The outer end of a sewing box's top tray carries both the lid's hinges and the pull that opens the box. We need 20,000 a year.

Datum: middle of the lower edge. The side boards are 9 mm thick and 60 mm high, 165 mm over their outer faces, with gaps 9 mm deep at heights 0–10, 20–30 and 40–50 mm. The 3 mm floor has its underside at 4 mm and stops 6 mm inside this board's outer face.

Two butt hinges, 30 mm long, are centred at x = ±41 mm with the knuckle outside. Folded, they are 3.4 mm thick, and the lid should lie 0.5 mm above the rim. Each rim leaf covers 9 mm of wood and has two holes 18 mm apart for 2.5 x 16 mm screws. The pull is centred at height 44 mm on the outer face, with two pilots 18 mm apart for 3 x 20 mm countersunk screws from inside.

The hand draws with 15 N. A press on the open lid can lift each hinge with 95 N.

Most of this board follows from its neighbours: pine, 165 x 60 x 9 mm, with three fingers and three notches at each end and a stopped floor groove 3.5 mm deep. Pine holds the screws well here, because the rim screws enter across the grain and not into end grain.

Both hinge leaves go into the rim, so the lid needs no recess of its own. The recess is 3.4 − 0.5 = 2.9 mm deep and runs through the full thickness. It is 31.5 mm long for a 30 mm hinge, so the lid can be shifted a little when it is fitted.

The rim pilots stand in the middle of the thickness, 1.7 mm across and 15.5 mm deep, so that the screws don't split the 9 mm edge. The two pull holes are 3.4 mm, countersunk to 6 mm on the inside so that the heads lie flush and no thread catches on them. All of it is sawn, routed and drilled before gluing.

The part in CadQuery (millimetres):

```python
"""Hinge wall."""

import cadquery as cq

WIDTH = 165
TIER = 60
WALL = 9
NOTCHES = 3
FINGER = TIER / (2 * NOTCHES)
EASE = 0.5  # eased edges
GLUE = 0.1  # glue line
FLOOR_Z = 4
GROOVE_W, GROOVE_DEPTH = 3.5, 3.5  # the floor groove takes plywood that is 0.4 over size
GROOVE_END_R, GROOVE_STOP = 6, 7.5  # it runs out in an arc inside the end walls' fingers
LID_GAP = 0.5  # over the rim at the hinges, so that the lid doesn't bind
PULL_SCREW_Y = (-9, 9)
END_PULL_Z = 44
HINGE_Y = 41
LEAF_T = 1.6
HINGE_PLAY = 0.2
HINGE_HOLE_PITCH = 18
KNUCKLE_D = 2 * LEAF_T + HINGE_PLAY
RECESS_L, RECESS_DEPTH = 31.5, KNUCKLE_D - LID_GAP  # with room for the lid's leaf to float
HINGE_SCREW_Y = [a * HINGE_Y + b * HINGE_HOLE_PITCH / 2 for a in (-1, 1) for b in (-1, 1)]
PULL_HOLE = 3.4
HINGE_PILOT = 1.7
RIM_PILOT_DEPTH = 15.5
PULL_SINK = 6


def notch_heights():
    return [(2 * k + 1.5) * FINGER for k in range(NOTCHES)]


def make_end_wall():
    """A finger-jointed, grooved board along x, its outer face at y = 0."""
    board = (
        cq.Workplane("XY")
        .box(WIDTH, WALL, TIER, centered=(True, False, False))
        .edges("|X")
        .fillet(EASE)
    )
    # the glued body's corners are sanded round
    body = (
        cq.Workplane("XY")
        .box(WIDTH, 2 * WALL, TIER, centered=(True, False, False))
        .edges("|Z")
        .fillet(EASE)
    )
    notches = (
        cq.Workplane("XZ")
        .pushPoints([(x, z) for x in (-WIDTH / 2, WIDTH / 2) for z in notch_heights()])
        .rect(2 * WALL, FINGER + GLUE)
        .extrude(-WALL)
    )
    groove = (
        cq.Workplane("XY", origin=(0, WALL - GROOVE_DEPTH + GROOVE_END_R, FLOOR_Z))
        .slot2D(WIDTH - 2 * GROOVE_STOP + 2 * GROOVE_END_R, 2 * GROOVE_END_R)
        .extrude(GROOVE_W)
    )
    return board.intersect(body).cut(notches).cut(groove)


recesses = (
    cq.Workplane("XY", origin=(0, WALL / 2, TIER))
    .pushPoints([(-HINGE_Y, 0), (HINGE_Y, 0)])
    .rect(RECESS_L, WALL)
    .extrude(-RECESS_DEPTH)
)

result = (
    make_end_wall()
    .cut(recesses)
    .copyWorkplane(cq.Workplane("XY", origin=(0, WALL / 2, TIER - RECESS_DEPTH)))
    .pushPoints([(x, 0) for x in HINGE_SCREW_Y])
    .hole(HINGE_PILOT, RIM_PILOT_DEPTH)
    .copyWorkplane(cq.Workplane("ZX", origin=(0, WALL, 0)))
    .pushPoints([(END_PULL_Z, x) for x in PULL_SCREW_Y])
    .cskHole(PULL_HOLE, PULL_SINK, 90)
)
```
